Each machine has two stands for open cassettes of 200 mm wafers, and each stand needs one upright. Measure from the robot's axis and the deck's top.

The upright joins two aluminium plates. The lower one has its top at 9.53 mm and lies 191 to 400 mm from the axis, 130 mm wide. The upper one has its underside at 132.77 mm. A platform screw comes through the upper plate 310 mm out, so stay beyond 320 mm.

A cassette sensor with an 8 mm barrel hangs through the upper plate 350 mm from the axis, down to 115 mm. Its 13 mm lock nut is put on from the robot's side, and its wire has to run down and leave on that side too.

A full cassette weighs about 3 kg. Also allow for an operator pressing with 100 N on the platform's outer edge, 505 mm out. The surroundings are clean, filtered air. That makes 80 uprights a year.

The sensor hangs just where the upright has to stand, so the upright goes round it. A channel with its open side towards the robot leaves a 40 mm way for the nut, the fingers or spanner that turn it, and the wire.

The section is 50 x 50 mm with 5 mm walls, standing 330 to 380 mm from the axis. It is cut from 6063-T6 channel, which is stocked, welds to the two plates and can be anodised with them. Eighty short pieces a year need only a saw, with no machining.

The length is 132.77 - 9.53 = 123.24 mm, the gap between the plates.

Pressing on the platform's edge bends the channel most. Its centroid lies 361 mm out, so 100 N x 144 mm = 14.4 N·m. Over a section modulus of 5,600 mm³ that is 2.6 MPa, which leaves ample margin for the metal softened by welding.

CAD program (FreeCAD, mm):

```python
"""Station pillar. A channel; the sensor's wire runs in it.

The origin is the foot of its back, 380 mm from the robot's axis and 9.53 mm above the deck's top; y points towards the robot.
"""

import FreeCAD as App
import Part
from FreeCAD import Vector

PLATE, THIN_PLATE = 12.7, 9.53
PILLAR_W = 50
PILLAR_WALL = 5
PLATFORM_Z = 155
PILLAR_H = PLATFORM_Z - PLATE - 2 * THIN_PLATE


def span(size, middle=0):
    return middle - size / 2, middle + size / 2


def block(xs, ys, zs):
    """A box between two values on each axis."""
    corner = Vector(min(xs), min(ys), min(zs))
    return Part.makeBox(*(abs(b - a) for a, b in (xs, ys, zs)), corner)


pillar = block(span(PILLAR_W), (0, PILLAR_W), (0, PILLAR_H))
pillar = pillar.cut(
    block(span(PILLAR_W - 2 * PILLAR_WALL), (PILLAR_WALL, PILLAR_W), (0, PILLAR_H))
)

result = pillar
Part.show(result)
```
